A gear motor inside a tracked mower's wall drives a sprocket outside it through this shaft; 2,000 are needed a year. Measure outward from the wall's outer face. The motor's hollow output, 20 mm bore with a 6 mm keyway, lies from -49 to -8 mm. A 6004 bearing (20 mm bore, inner ring 27 mm outside) sits at 10 to 22 mm and a 6205 (25 mm bore, inner ring 33.6 mm outside) at 63 to 78 mm. A loose spacer follows, then the sprocket hub, 25 mm bore with an 8 mm keyway, from 91 to 127 mm. An M10 end bolt and washer must clamp hub, spacer and 6205 together. Torque peaks at 134 N m both ways, with 2,550 N of track pull at 109 mm. The outer end meets mud.

Torque and bending together ask for a medium-carbon steel: C45, turned from both ends and zinc plated, with the bearing seats ground after plating. Left on them, 8 µm of zinc would add 16 µm to seats that are only 12 µm over the bearings' bores.

The hollow output fixes 20 mm at the inner end. Beside a 3.5 mm deep keyway about 16.5 mm of round is left, and 134 N m gives 152 MPa of shear there. That is acceptable as a peak and is the weakest section. At the 6205 the pull bends the 25 mm seat with 2,550 × 0.0385 = 98 N m, or 64 MPa.

A 31.5 mm collar backs the 6205 and stays within its inner ring. The 6004 needs a lower shoulder, so a 25.5 mm step comes first and keeps the collar 6 mm from that bearing's seal.

The shaft ends at 126 mm, 1 mm inside the hub, so the washer bears on the hub and not on the shaft. Both keyways lie in line.

CAD program (CadQuery, mm):

```python
"""Sprocket shaft, finished. A stock above 0 would leave that much on the bearing seats' radius for grinding."""

import math
import cadquery as cq

PITCH = {3: 0.5, 4: 0.7, 5: 0.8, 6: 1, 8: 1.25, 10: 1.5}
TAP_RUN_OUT = 5
BODY_X = 292
TRACK_X = 401
SPROCKET_HUB_W = 36
B6004 = (20, 42, 12, 27)
B6205 = (25, 52, 15, 33.6)
TIGHT = 0.012
INNER_SEAT = 10
OUTER_SEAT = 63
HUB_SEAT = TRACK_X - BODY_X - SPROCKET_HUB_W / 2
SHAFT_ENDS, SHAFT_TAP = (-47, HUB_SEAT + SPROCKET_HUB_W - 1), 24
SHAFT_STEP, SHAFT_COLLAR, COLLAR_START = 25.5, 31.5, 28  # abutments of the 6004 and the 6205
SHAFT_KEYS = ((-27, 6, 6, 32, 3.5, 20), (108, 8, 7, 25, 4, 25))  # DIN 6885: middle, width, height, length, depth, shaft


def tapped_m10(end, depth):
    """The half section of a blind M10 hole, from its mouth at end to the drill's point; it runs to -z if depth is positive."""
    core, way = (10 - PITCH[10]) / 2, math.copysign(1, depth)
    floor = end - depth - way * TAP_RUN_OUT
    return [(5, end), (5, end - depth), (core, end - depth), (core, floor), (0, floor - way * 0.6 * core)]


stock = 0

(start, end), small, large, step, collar = SHAFT_ENDS, B6004[0] / 2, B6205[0] / 2, SHAFT_STEP / 2, SHAFT_COLLAR / 2
shoulder, seat_end, over = INNER_SEAT + B6004[2], OUTER_SEAT + B6205[2], TIGHT / 2 + stock
shaft = (
    cq.Workplane("XZ")
    .polyline([(0, start), (small - 1.02, start), (small - 0.02, start + 1), (small - 0.02, INNER_SEAT - 1), (small + over, INNER_SEAT), (small + over, shoulder), (step, shoulder), (step, COLLAR_START),
               (collar, COLLAR_START), (collar, OUTER_SEAT), (large + over, OUTER_SEAT), (large + over, seat_end), (large - 0.02, seat_end + 1), (large - 0.02, end - 1), (large - 1.02, end),
               *tapped_m10(end, SHAFT_TAP)])
    .close()
    .revolve(360, (0, 0, 0), (0, 1, 0))
)
for middle, width, _, length, depth, d in SHAFT_KEYS:
    keyway = cq.Workplane(cq.Plane((d / 2 - depth, 0, middle), (0, 0, 1), (1, 0, 0))).slot2D(length, width).extrude(depth)
    shaft = shaft.cut(keyway)

result = shaft
```
